Design the carrier for the floor-reading sensors in the nose of a driverless truck. Measure from the nose plate's rear face, the truck's centre plane and the floor.

- The nose plate has four 6.6 mm holes at ±170 mm, 60 and 122 mm up. Screws come from the front.
- A guide sensor and a tag reader hang with their top faces 42 mm up, 153 mm behind the plate. Their M5 threads are at ±70 mm, and at 113 and 157 mm to one side.
- A junction box sits above, on M5 screws at ±67 mm, 198 mm back.
- A scanner (±40 mm wide, 27 mm deep) and a vertical 70 mm sleeve, reaching 120 mm back, stand in between.

The devices weigh 0.53 kg together. Indoors, with floor joints to roll over. 40 a year.

The sensors sit behind two obstacles, so the bracket has to reach round them. I make it from one 6 mm S235 blank, laser-cut and bent: a cross strip 364 mm wide and 80 mm deep, with a 24 mm arm at each side running forward and turning up 92 mm against the nose plate. The opening between the arms is 316 mm wide and ends 135 mm back, which clears the sleeve by 15 mm.

The upturned ends carry M6 threads, so the screws go in from the front and nobody has to hold nuts behind the plate. The lower two begin only 3 mm above the bend, which would pull them out of round, so they are left out of the blank, and drilled and tapped after bending. The sensors hang on 5.5 mm clearance holes. The junction box screws into M5 threads from above.

Strip and devices weigh about 1.9 kg. At the bends that gives roughly 3.5 N m over two 24 × 6 mm sections, or 12 MPa, which leaves plenty for jolts.

The part in CadQuery (millimetres):

```python
"""Sensor bracket. Its arms reach back past the scanner and the sleeve.
Origin on the nose plate's rear face and the centre plane, 42 mm above the floor; +x is forward."""

import cadquery as cq

SIDES = (-1, 1)
CLEARANCE = {3: 3.4, 4: 4.5, 5: 5.5, 6: 6.6, 8: 9, 10: 11, 12: 13.5}

NOSE_X = 1140
BRACKET_SCREWS, BRACKET_SCREW_Z = 340, (60, 122)
BRACKET_T, BRACKET_BEND, BRACKET_W, BRACKET_H, BRACKET_D, BRACKET_Z = 6, 6, 364, 92, 215, 42
BRACKET_ARM, BRACKET_STRIP = 24, 80
SENSOR_X = 987
JUNCTION_X = 942
GUIDE_SCREWS = 140
READER_Y = 135
READER_SCREWS = 44
FLANGE_L = 14
JUNCTION = (120, 30, 22)


def angle_section(flange, height, wall, bend):
    """A bent angle with its heel at the origin and its flange toward -x."""
    outer = bend + wall
    return (
        cq.Workplane("XZ")
        .moveTo(-flange, 0)
        .lineTo(-outer, 0)
        .tangentArcPoint((0, outer), relative=False)
        .lineTo(0, height)
        .lineTo(-wall, height)
        .lineTo(-wall, outer)
        .tangentArcPoint((-outer, wall), relative=False)
        .lineTo(-flange, wall)
        .close()
    )


BRACKET_HOLES = [(side * BRACKET_SCREWS / 2, z - BRACKET_Z) for side in SIDES for z in BRACKET_SCREW_Z]
SENSOR_SCREWS = [side * GUIDE_SCREWS / 2 for side in SIDES] + [READER_Y + side * READER_SCREWS / 2 for side in SIDES]
JUNCTION_SCREWS = [side * (JUNCTION[0] + FLANGE_L) / 2 for side in SIDES]


def bracket_window():
    return (
        cq.Workplane("XY")
        .box(2 * BRACKET_D, BRACKET_W - 2 * BRACKET_ARM, BRACKET_H, centered=(False, True, False))
        .edges("|Z")
        .fillet(10)
        .translate((BRACKET_STRIP - BRACKET_D, 0, 0))
    )


bracket_screws = cq.Workplane("YZ").pushPoints(BRACKET_HOLES).circle(6 / 2).extrude(-BRACKET_T)  # M6
sensor_screws = (
    cq.Workplane("XY")
    .pushPoints([(SENSOR_X - NOSE_X, y) for y in SENSOR_SCREWS])
    .circle(CLEARANCE[5] / 2)
    .extrude(BRACKET_T)
)
junction_screws = (
    cq.Workplane("XY")
    .pushPoints([(JUNCTION_X - NOSE_X, y) for y in JUNCTION_SCREWS])
    .circle(5 / 2)  # M5
    .extrude(BRACKET_T)
)

bracket = (
    angle_section(BRACKET_D, BRACKET_H, BRACKET_T, BRACKET_BEND)
    .extrude(BRACKET_W / 2, both=True)
    .cut(bracket_window())
    .cut(bracket_screws)
    .cut(sensor_screws)
    .cut(junction_screws)
)

result = bracket
```
